Each driven wheel of a small robot needs a part that joins it to its gearmotor's shaft; that makes two a year. Distances are in mm outward from the gearbox face.

- Shaft: 4 in diameter, ends at 12, with a flat over its last 8 that leaves 3.5.
- The motor's mounting wall ends at 3. On it stand two M3 button heads, 5.7 across and 1.65 high, centred 8.5 from the axis.
- Wheel: a hexagon pocket 12.3 across flats from 11 to 17, closed by a web from 17 to 21 with a 5.5 hole.
- A 1 mm washer and a nut with 8.5 of M5 thread clamp the web from outside.
- Torque: 0.35 N m at stall, both ways. Radial load: 59 N.
- The wheel must come off without disturbing the fixing on the shaft.

I start from 12 mm hexagon bar in 6061, so the flats that drive the wheel need no milling. The bar is bored and reamed at one end and threaded at the other.

The inner end is turned down to a nose 10 mm in diameter and 2 mm long. It passes between the two screw heads with about 0.6 mm to spare; the full hexagon would hit them.

The 4 mm bore is 9.5 mm deep for 8.5 mm of shaft. An M3 set screw on the shaft's flat takes the torque, and it sits inboard of the wheel's pocket, so the wheel comes off without touching it.

The hexagon ends in a shoulder against the web. From there an M5 stem rises 11.5 mm, which gives the nut 6.5 mm of thread. Its 2 mm relief lies inside the web, and 2 mm of solid metal stays between the bore's point and the shoulder.

CAD program (build123d, mm):

```python
"""Wheel hub. z runs outward from its inner end, which lies 3.5 mm outward from the gearbox face.

HUB_X and WHEEL_X count from the robot's middle, where the gearbox face is at 64.
"""

from math import radians, tan
from build123d import *

WHEEL_W = 12
WHEEL_X = 73
RIM_WEB = 4
SHAFT_D = 4
HUB_HEX, HUB_X, HUB_NOSE, HUB_BORE = 12, 67.5, (10, 2), 9.5  # 12 mm model-car wheel hexagon
HUB_L = WHEEL_X + WHEEL_W - RIM_WEB - HUB_X
STEM_D, STEM_L, STEM_RELIEF = 5, 11.5, (3.8, 2)
SET_SCREW_Z = 5
UP = (Align.CENTER, Align.CENTER, Align.MIN)
SIDEWAYS = Rot(-90, 0, 0)


def outline(*corners):
    """A face through corners; a third number makes the way to that corner an arc of that sagitta."""
    with BuildSketch() as sketch:
        with BuildLine():
            for a, b in zip(corners, corners[1:] + corners[:1]):
                if len(b) > 2:
                    SagittaArc(a[:2], b[:2], b[2])
                else:
                    Line(a[:2], b[:2])
        make_face()
    return sketch.sketch


def turned(*corners):
    """The half section of a round piece, from (radius, z) corners."""
    return Plane.XZ * outline(*corners)


def drilled(d, depth):
    """Half section of a blind hole from z = 0 up, with the drill's point."""
    return turned((0, 0), (d / 2, 0), (d / 2, depth), (0, depth + d / 2 / tan(radians(59))))


def stem(z):
    """Corners of the M5 stem that rises from a shoulder at z, with its thread relief."""
    r, (neck, width) = STEM_D / 2, STEM_RELIEF
    return [(neck / 2, z), (neck / 2, z + width), (r, z + width), (r, z + STEM_L - 0.6), (r - 0.6, z + STEM_L), (0, z + STEM_L)]


def shaft_bore(d, depth):
    """A reamed bore from z = 0 with its lead-in, the drilled end under it, and the set screw's hole."""
    revolve(turned((0, 0), (d / 2 + 0.3, 0), (d / 2, 0.3), (d / 2, depth), (0, depth)), mode=Mode.SUBTRACT)
    revolve(drilled(round(d - 0.1, 1), depth + 0.6), mode=Mode.SUBTRACT)
    with Locations(Pos(0, 0, SET_SCREW_Z) * SIDEWAYS):
        Cylinder(1.5, 10, align=UP, mode=Mode.SUBTRACT)


nose_d, nose_l = HUB_NOSE
with BuildPart() as hub:
    with BuildSketch():
        RegularPolygon(HUB_HEX / 2, 6, major_radius=False)
    extrude(amount=HUB_L + STEM_L)
    revolve(turned((0, 0), (nose_d / 2, 0), (nose_d / 2, nose_l), (HUB_HEX / 2 + 1.5, nose_l), (HUB_HEX / 2 + 1.5, HUB_L - 1.8),
                   (HUB_HEX / 2 - 0.3, HUB_L), *stem(HUB_L)), mode=Mode.INTERSECT)
    shaft_bore(SHAFT_D, HUB_BORE)

result = hub.part
```
